Our underwater camera has a flat acrylic window that must come out for replacement without special tools. We need the part that holds it.

All positions are from the window's front face, positive outward. The window is 56 mm across and 8 mm thick. A flat rubber gasket, 52 x 56 x 0.5 mm, lies in front of it and should be squeezed to 0.4 mm. The housing has an M60 x 1 outside thread from −23 to −13, is 56.8 mm across from there to −9.5, and 58 mm across behind the thread.

The camera tilts about an axis 44 mm behind the datum, close to other parts, so nothing may reach more than 60 mm from that axis. It swings between two cheeks 68 mm apart, and looks up by at most 25° under a deck 51 mm above the axis. At depth the water presses the window onto its own seat. Round that seat, behind the window, lies an O-ring, 50 x 2 mm, which is squeezed to 1.5 mm. At the surface the part has to press the window down on it, with about 330 N, and hold about 25 N more from warm air inside. 100 a year.

A screwed ring needs no separate screws and comes off by hand. Water pressure holds the window at depth. At the surface the ring squeezes the O-ring, at about 2 N for each of its 163 mm, or 330 N. With the warm air's 25 N that makes 355 N, which a thin ring can carry. Thread and gasket need silicone grease: at a friction of about 0.2 the ring then turns with 355 × 0.2 × (30 + 27) = 4000 N mm, or 4 N m. That is a firm grip for a dry hand on a smooth ring; if it sticks, an ordinary rubber strap wrench frees it.

It is 65 mm across and 27 mm long, from +2 to −25. Its front corner is then √(46² + 32.5²) = 56 mm from the tilt axis, inside the 60 mm allowed. The cheeks are 1.5 mm away on either side. With the camera tilted up by 25°, the chamfered corner stands 48.5 mm above the axis, 2.5 mm under the deck.

The front lip is 1.6 mm thick and opens to 52 mm like the gasket, so it covers 2 mm of the window's edge. The 355 N put 2 N on each millimetre round it, 1.5 mm from its root, and bend it with 6 × 2 × 1.5 / 1.6² = 7 MPa; 6061-T6 yields at about 240 MPa. The bore round the window is 57 mm, which leaves 0.5 mm all round for the acrylic to expand.

The M60 thread is 13 mm long and ends in a relief groove. The wall outside the groove is still 2.3 mm. The housing's thread ends 3 mm short of the step inside, so the ring always tightens on the gasket and never on the housing.

It is turned from 6061-T6 tube in small batches, and anodised.

The part in OpenSCAD (millimetres):

```openscad
// Camera bezel. z runs outward from the tilt axis; the window's front face is at z = 44.

$fn = 180;

BEZEL_D = 65;
BEZEL_FACE = 46;
BEZEL_L = 27;
APERTURE = 52;
PANE_D = 56;
BEZEL_LIP = 2;
BEZEL_M = 60;
GASKET_FITTED = 0.4;

BACK_CHAMFER = 0.5;
FACE_CHAMFER = 1;
APERTURE_CHAMFER = 0.5;

// The half section of the bezel, through [radius, z].
module camera_bezel_section() {
    back = BEZEL_FACE - BEZEL_L;
    lip = BEZEL_FACE - BEZEL_LIP + GASKET_FITTED;

    polygon([
        [BEZEL_D / 2 - BACK_CHAMFER, back],
        [BEZEL_D / 2, back + BACK_CHAMFER],
        [BEZEL_D / 2, BEZEL_FACE - FACE_CHAMFER],
        [BEZEL_D / 2 - FACE_CHAMFER, BEZEL_FACE],
        [APERTURE / 2 + APERTURE_CHAMFER, BEZEL_FACE],
        [APERTURE / 2, BEZEL_FACE - APERTURE_CHAMFER],
        [APERTURE / 2, lip],
        [(PANE_D + 1) / 2, lip],
        [(PANE_D + 1) / 2, back + 15],
        [(BEZEL_M + 0.3) / 2, back + 15],
        [(BEZEL_M + 0.3) / 2, back + 13],
        [BEZEL_M / 2, back + 13],
        [BEZEL_M / 2, back]
    ]);
}

rotate_extrude()
    camera_bezel_section();
```
